Between a drone's roll shaft and its camera yoke sits a plate that holds the rubber which keeps rotor vibration from the picture; 30 are built a year. With the shaft's axis as datum, the shaft ends in a 29 mm flange with four M3 threads on a 23 mm circle, at 45° to the vertical, and an 11 mm bore through which leads pass; a rubber bush of the same bore, made for a 14 mm hole, guards them in this plate. The yoke's screws stand 22 mm either side, 8 mm above and 22 mm below the axis, each in a pair of stepped polyurethane bushes for an 8 mm hole, 12 mm across their cushions, and the yoke and camera weigh 17 N, acting 135 mm ahead. The yoke's upper plate reaches back over this one, its underside 15 mm above the axis; the yoke's lower plate is notched to let this one through, 29.3 mm to either side.

The overhang gives 17 x 135 = 2.3 N m. The bush rows are 30 mm apart, so each row takes 76 N and each bush 38 N. The plate must pass this to the flange without bending much, or it would add its own spring to the rubber's.

I cut it by laser from 3 mm 6061 sheet. A lower bush lies about 17 mm beyond the flange's edge; on a strip 15 mm wide, 38 x 17 / 22.5 mm³ gives 29 MPa.

The outline keeps 6.3 mm round each bush's centre, just more than its 12 mm cushion needs, which makes it 56.6 x 42.6 mm. Its top edge, 14.3 mm above the axis, passes 0.7 mm under the yoke's upper plate, and its sides clear the lower plate's notch by 1 mm. Between the lower bushes the edge is cut back to 3 mm below the flange to save weight. The centre hole is 14 mm for the lead bush, and the flange's screws have 3.4 mm holes.

CAD program (OpenSCAD, mm):

```openscad
// Damper plate.

$fn = 96;

M3_CLEAR = 3.4;
SIDES = [1, -1];
FLANGE_D = 29;
FLANGE_PCD = 23;
SHAFT_BORE = 11;
DAMPER_SHEET = 3;
GROMMET = [12, 8, 2.5];  // outside, waist, each cushion
GROMMET_RIM = 6.3;
GROMMET_X = 22;
GROMMET_ROWS = [8, -22];  // the rows stand 30 apart against the camera's overhang; the lower one hangs under the yoke
GROMMETS = [for (s = SIDES, z = GROMMET_ROWS) [s * GROMMET_X, z]];
SHAFT_BUSH = [14, SHAFT_BORE, DAMPER_SHEET];
eps = 0.01;

function on_circle(pcd, count, start = 0) =
    [for (k = [0 : count - 1]) let (a = start + 360 * k / count) pcd / 2 * [cos(a), sin(a)]];

function both_sides(half) =
    concat(half, [for (i = [len(half) - 1 : -1 : 0]) [-half[i][0], half[i][1]]]);

module pierce(points, d) {
    for (p = points)
        translate([p[0], p[1], -eps])
            cylinder(d = d, h = DAMPER_SHEET + 2 * eps);
}

module rounded_outline(points, radius) {
    offset(r = radius) offset(delta = -radius)      // outer corners
        offset(r = -radius) offset(delta = radius)  // inner corners
            polygon(points);
}

FLANGE_HOLES = on_circle(FLANGE_PCD, 4, 45);

half = GROMMET_X + GROMMET_RIM;
top = GROMMET_ROWS[0] + GROMMET_RIM;
bottom = GROMMET_ROWS[1] - GROMMET_RIM;
outline = both_sides([
    [half, top],
    [half, bottom],
    [GROMMET_X - 1.5 * GROMMET_RIM, bottom],
    [GROMMET_RIM, -FLANGE_D / 2 - 3]
]);

module plate() {
    difference() {
        linear_extrude(DAMPER_SHEET)
            rounded_outline(outline, 4);
        pierce(GROMMETS, GROMMET[1]);
        pierce(FLANGE_HOLES, M3_CLEAR);
        pierce([[0, 0]], SHAFT_BUSH[0]);
    }
}

plate();
```
